A measuring bench has a keyboard bar in front of its rear gantry. Two of these arms, 460 mm apart, hold the bar out.

- Datum: the front face of the gantry, at the arm's centreline. The rear face of the bar is 215 mm in front of it.
- Gantry and bar are 50 mm square aluminium profile. Their slots are 10.2 mm wide, with lips 3.5 mm thick and 20.4 mm of room behind. Each has a 7.5 mm hole right through on the arm's centreline. One arm meets the gantry's lower beam, whose slot runs level, the other a rear post, whose slot runs upright.
- A sheet pan hangs between the arms, on M6 screws at mid-height, 90 and 180 mm from the datum. Its final position is set at assembly.
- An operator may lean on the bar right at one arm with 200 N, 240 mm from the datum.
- Indoor workshop; 24 arms a year.

I saw the arm from the same 50 mm slotted 6063 profile as its neighbours. The faces then line up, and the side slots take the pan's M6 nuts at any position, so the arm needs no drilled holes for it.

The length is the gap itself, 215 mm. Each end of the 8.5 mm core is tapped M10, 26 mm deep. A button-head screw sits in the neighbour's slot, and the key reaches it through the 7.5 mm hole, so no bracket shows or takes room.

The joint decides the strength. Leaning gives 200 × 240 = 48,000 N mm. The beam's corners are rounded by 3 mm, so the arm's end pivots 22 mm below the screw, and the screw pulls 2.2 kN, or 38 MPa in an M10 thread. The head bears on about 2 × 17.5 × 3.5 = 122 mm² of slot lip in shear, 18 MPa. Bending is harder on the lip: each side carries 1.1 kN about 3.3 mm from its root, on 17.5 × 3.5² / 6 = 36 mm³, which gives about 100 MPa. 6063-T6 yields at about 170 MPa.

In the post's upright slot only friction keeps the arm from sliding down. Leaning presses its lower edge on with 48,000 / 25 = 1.9 kN, which at a friction of 0.15 holds 290 N against the 200 N, and the tightened screw adds to that.

One central screw cannot stop an arm from twisting, and the bar's screw lies on the same axis. The pan stops it, as it is screwed to the sides of both arms.

CAD program (build123d, mm):

```python
"""Tray arm. It stands on the end that meets the bar; the gantry's front face, the brief's datum, is at z = 215."""

import functools
from build123d import *

UP = (0, 0, 1)
DOWN = (0, 0, -1)
RIGHT = (1, 0, 0)
REAR = (0, 1, 0)
HANGING = (Align.CENTER, Align.CENTER, Align.MAX)
P, PROFILE_R, PROFILE_WALL = 50, 3, 1.8
SLOT, SLOT_LIP, SLOT_ROOM, SLOT_DEPTH = 10.2, 3.5, 20.4, 17
CORE_D, CORE_THREAD, CORE_TAP, KEY_HOLE = 8.5, 10, 26, 7.5  # central screws and the holes for their key
TRAY_ARM = 215


def facing(point, way, along=None):
    """A place at a point, with its z along way."""
    return Plane(point, x_dir=along or (REAR if abs(way[0]) == 1 else RIGHT), z_dir=way).location


def drill(places, d, depth):
    with Locations(*places):
        Cylinder(d / 2, depth, align=HANGING, mode=Mode.SUBTRACT)


@functools.cache
def profile_section():
    lip, floor, shoulder = P / 2 - SLOT_LIP, P / 2 - SLOT_DEPTH, SLOT_ROOM / 2 + PROFILE_WALL
    flank = [(P / 2, SLOT / 2), (lip, SLOT / 2), (lip, SLOT_ROOM / 2), (shoulder, SLOT_ROOM / 2), (floor, floor - PROFILE_WALL)]
    void = P / 2 - PROFILE_WALL - shoulder
    with BuildSketch() as section:
        RectangleRounded(P, P, PROFILE_R)
        with PolarLocations(0, 4):
            Polygon(*flank, *[(x, -y) for x, y in reversed(flank)], align=None, mode=Mode.SUBTRACT)
        with GridLocations(2 * shoulder + void, 2 * shoulder + void, 2, 2):
            Rectangle(void, void, mode=Mode.SUBTRACT)
        Circle(CORE_D / 2, mode=Mode.SUBTRACT)
    return section.sketch


length = TRAY_ARM
tapped = 2
along_x = ()
along_y = ()

with BuildPart() as bar:
    extrude(profile_section(), amount=length)
    if tapped:
        drill([facing((0, 0, length), UP), facing((0, 0, 0), DOWN)][:tapped], CORE_THREAD, CORE_TAP)
    if along_x or along_y:
        drill([facing((P / 2, 0, z), RIGHT) for z in along_x] + [facing((0, P / 2, z), REAR) for z in along_y], KEY_HOLE, P)

result = bar.part
```
